This wall closes the handle end of a portable paint box. Heights are from the box's underside, distances out from its centreline.

- Sides: 12 mm thick, 75 high, 320 over their outer faces. Their ends are notched in 12.5 mm steps, the lowest open.
- Two rails, 8 thick and 29 high, with inner faces 40.9 out, and a leg block between them, its top 27.5 up. All run 4 mm past the wall's inner face. Two 3.5 mm countersunk screws enter the block, 8.5 out and 14 up.
- Two 18 mm handle tubes, 61 out and 16 up, slid in from outside along the box's floor, whose top is 7 up. A ball stands 0.5 proud on top of each and must pass. A 22 mm collar on each tube's end bears on the wall's outer face.
- A 20 mm nut hangs 12.5 below the rim at the centre.
- Latch plates: 3 mm screws, 8.5 deep, 111 out, 55.5 and 67 up.
- Strap eyes: the same screws, 140 out, 12 and 42 up. The strap carries about 100 N.

Used outdoors; 4,000 a year.

The wall has to locate the sides, rails and leg block and still hold screws, so it is solid beech, 12 mm thick, with the grain along its 320 mm length. It is sawn, then routed and drilled in a jig.

Three 12.5 mm fingers at each end fill the notches in the sides and give long-grain glue faces. On the inner face, housings 4 mm deep take the rails and the leg block and leave 8 mm of wood behind them. The rail housings run on above 29 mm in a round end, as the cutter leaves it.

The tube holes are 20 mm. At 19 mm they would be too tight: the floor keeps the tube from dropping, so its ball, which reaches 9.5 mm above the tube's centre, would have no clearance at the top of the hole. The 20 mm holes give the ball 0.5 mm, and the 22 mm collars still cover them. A notch 23 mm wide and 14 deep clears the hanging nut by 1.5 mm all round. The block's screws pass through 3.8 mm countersunk holes from outside. Latch and eye screws get 2.1 mm pilots, 8.5 deep, so that the beech does not split.

CAD program (OpenSCAD, mm):

```openscad
// Rear wall.

$fn = 96;

SIDES = [-1, 1];
PILOT = 2.1;  // for 3 mm screws
WASHER = 0.8;
WIDTH = 320;
HEIGHT = 75;
WALL = 12;
INNER = WIDTH / 2 - WALL;
FINGER = HEIGHT / 6;
// the rails' height and thickness, and the depth of the housings
RAIL_H = 29;
RAIL_T = 8;
HOUSING = 4;
NUT_NOTCH = [23, 14];
LEG = 27;
CENTRE_PIVOT = [450, 14];
BAR_T = 9;
BRACE_T = 8;
BLOCK_SCREW_Y = 8.5;
BAR_Y = LEG / 2 + BAR_T;
CHANNEL = BAR_Y + 2 * BRACE_T + 3 * WASHER;
TUBE_Y = 61;
TUBE_Z = 16;
BALL_D = 6.5;
ROD_D = 6;
WALL_HOLE = ROD_D + 2 * BALL_D + 1;  // the ball on top of the tube passes with 0.5 to spare
LATCH_Y = 111;
CATCH_SCREWS = [55.5, 67];
EYE_Y = 140;
EYE_Z = 27;
EYE_PITCH = 30;
eps = 0.01;

// lays a drawing in the YZ plane, with its height along +x
module yz() {
    rotate([90, 0, 90]) children();
}

module outline() {
    difference() {
        union() {
            translate([-INNER, 0]) square([2 * INNER, HEIGHT]);
            // fingers
            for (k = [0, 2, 4])
                translate([-WIDTH / 2, k * FINGER]) square([WIDTH, FINGER]);
        }
        for (s = SIDES)
            translate([s * TUBE_Y, TUBE_Z]) circle(d = WALL_HOLE);
        // nut notch
        translate([-NUT_NOTCH[0] / 2, HEIGHT - NUT_NOTCH[1]])
            square([NUT_NOTCH[0], NUT_NOTCH[1] + eps]);
    }
}

module block_screw_hole(d = 3.8, head = 7) {
    translate([0, 0, -eps]) cylinder(h = WALL + 2 * eps, d = d);
    // 90 degree countersink
    translate([0, 0, WALL - head / 2])
        cylinder(h = head / 2 + eps, r1 = 0, r2 = head / 2 + eps);
}

module pilot_hole(depth = 8.5) {
    translate([0, 0, WALL - depth]) cylinder(h = depth + eps, d = PILOT);
}

module housings() {
    // rail housings
    for (s = SIDES)
        translate([s * (CHANNEL + RAIL_T / 2), 0])
            hull()
                for (t = SIDES)
                    translate([0, t * RAIL_H]) circle(d = RAIL_T);
    // houses the leg block, and runs into the rail housings
    translate([-CHANNEL - eps, -eps])
        square([2 * (CHANNEL + eps), CENTRE_PIVOT[1] + LEG / 2 + eps]);
}

yz() difference() {
    linear_extrude(WALL) outline();

    for (s = SIDES) {
        translate([s * BLOCK_SCREW_Y, CENTRE_PIVOT[1], 0]) block_screw_hole();
        for (z = CATCH_SCREWS)
            translate([s * LATCH_Y, z, 0]) pilot_hole();
        for (t = SIDES)
            translate([s * EYE_Y, EYE_Z + t * EYE_PITCH / 2, 0]) pilot_hole();
    }

    translate([0, 0, -eps]) linear_extrude(HOUSING + eps) housings();
}
```
